- The middle body of a servo motor, 141 mm between its two end joints. It holds the wound stator and passes its heat and torque on. Datum: front joint, on the motor's axis.
- Stator core: 72.09 mm across, 80 long, front face at 35, inserted from the rear with retaining compound.
- Front flange: spigot 70.96 mm, 6 long. Rear housing: spigot 74.96 mm, 6 long.
- Four M4 tie screws run the whole length at x ±36, y ±22.5.
- A 5 mm dowel stands 5 mm into each end at (22.5, -36).
- Four M6 mounting screws on a 95 mm circle, with 10 mm heads, are driven from behind, past the corners.
- Outside: within an 82 mm square.
- Torque 11.3 Nm; running about 80 K above a cold start.
- Yearly need: 10,000.

The section is the same from end to end, so an extruded 6063-T6 length suits it. A casting would need draft over 141 mm.

- The profile is 81 mm across flats with a channel at each corner, which leaves 1.4 mm round an M6 head.
- Eight 4.5 mm passages come with the profile. The tie screws use four, and no thread is needed in the housing.
- The bore is stepped: 71 mm in front, 72 mm for the core, 75 mm behind. All three are cut from the rear in one chucking, so both spigots and the core share an axis. The step at 35 stops the core.
- The core is 0.09 mm oversize. At 80 K the aluminium gains 11e-6 × 72 × 80 = 0.06 mm on the steel, which leaves 0.03 mm. An H7 bore can be that much over 72 mm, so the grip may be gone when hot. The retaining compound then carries the torque, at a shear stress of only 11,300 / (π × 72 × 80 × 36) = 0.02 MPa, and must not be left out. The housing's mean hoop stress stays below 0.09 / 72 × 70,000 = 88 MPa.
- The dowel holes are 5.2 mm, since the spigots do the centring.

CAD program (CadQuery, mm):

```python
"""Stator housing."""

import cadquery as cq

FLANGE_T = 8
LEAD_IN = 0.5
BODY, BAND, CHANNEL_R, EDGE_R = 81, 54, 7, 1.5
JOINT_AT = 149
HOUSING_L = JOINT_AT - FLANGE_T
FRONT_SEAT_D, STATOR_SEAT_D, REAR_SEAT_D = 71, 72, 75
TIE_X = 36
TIE_Y = 22.5
TIE_HOLE = 4.5
DOWEL_D = 5
DOWEL_HOLE = 6.5
DOWEL_PLAY = 0.2
SPIGOT_L = 6
CORE_AT = 43
SIGNS = ((1, 1), (-1, 1), (-1, -1), (1, -1))
TIES = [(sx * TIE_X, sy * TIE_Y) for sx, sy in SIGNS]
CHAMBERS = TIES + [(y, x) for x, y in TIES]  # of the extrusion; the tie screws run in four of them
DOWEL = (TIE_Y, -TIE_X)


def half_section(points):
    """A section to revolve about z, from (diameter, z) points."""
    return cq.Workplane("XZ").polyline([(d / 2, z) for d, z in points]).close()


def reach(edge):
    """How far out an upright edge lies, along x or y."""
    return max(abs(edge.Center().x), abs(edge.Center().y))


def body(length):
    """The stator housing's square, with a channel at each corner for the mounting screws."""
    return (
        cq.Workplane("XY")
        .box(BODY, BAND, length, centered=(True, True, False))
        .union(cq.Workplane("XY").box(BAND, BODY, length, centered=(True, True, False)))
        .edges("|Z").filter(lambda e: reach(e) < BAND / 2 + 1).fillet(CHANNEL_R)
        .edges("|Z").filter(lambda e: reach(e) > BODY / 2 - 1).fillet(EDGE_R)
    )


shoulder, step = CORE_AT - FLANGE_T, HOUSING_L - SPIGOT_L - 1
chambers = cq.Workplane("XY").pushPoints(CHAMBERS).circle(TIE_HOLE / 2).extrude(HOUSING_L)
bore = half_section([
    (0, 0), (FRONT_SEAT_D + 2 * LEAD_IN, 0), (FRONT_SEAT_D, 2 * LEAD_IN), (FRONT_SEAT_D, shoulder),
    (STATOR_SEAT_D, shoulder), (STATOR_SEAT_D, step - 2 * LEAD_IN), (STATOR_SEAT_D + 2 * LEAD_IN, step), (REAR_SEAT_D, step),
    (REAR_SEAT_D, HOUSING_L - 2 * LEAD_IN), (REAR_SEAT_D + 2 * LEAD_IN, HOUSING_L), (0, HOUSING_L),
]).revolve(360, (0, 0, 0), (0, 1, 0))

housing = body(HOUSING_L).cut(chambers).cut(bore)
for z, way in ((0, 1), (HOUSING_L, -1)):
    housing = housing.cut(
        cq.Workplane("XY", origin=(0, 0, z))
        .center(*DOWEL)
        .circle((DOWEL_D + DOWEL_PLAY) / 2)
        .extrude(way * DOWEL_HOLE)
    )

result = housing
```
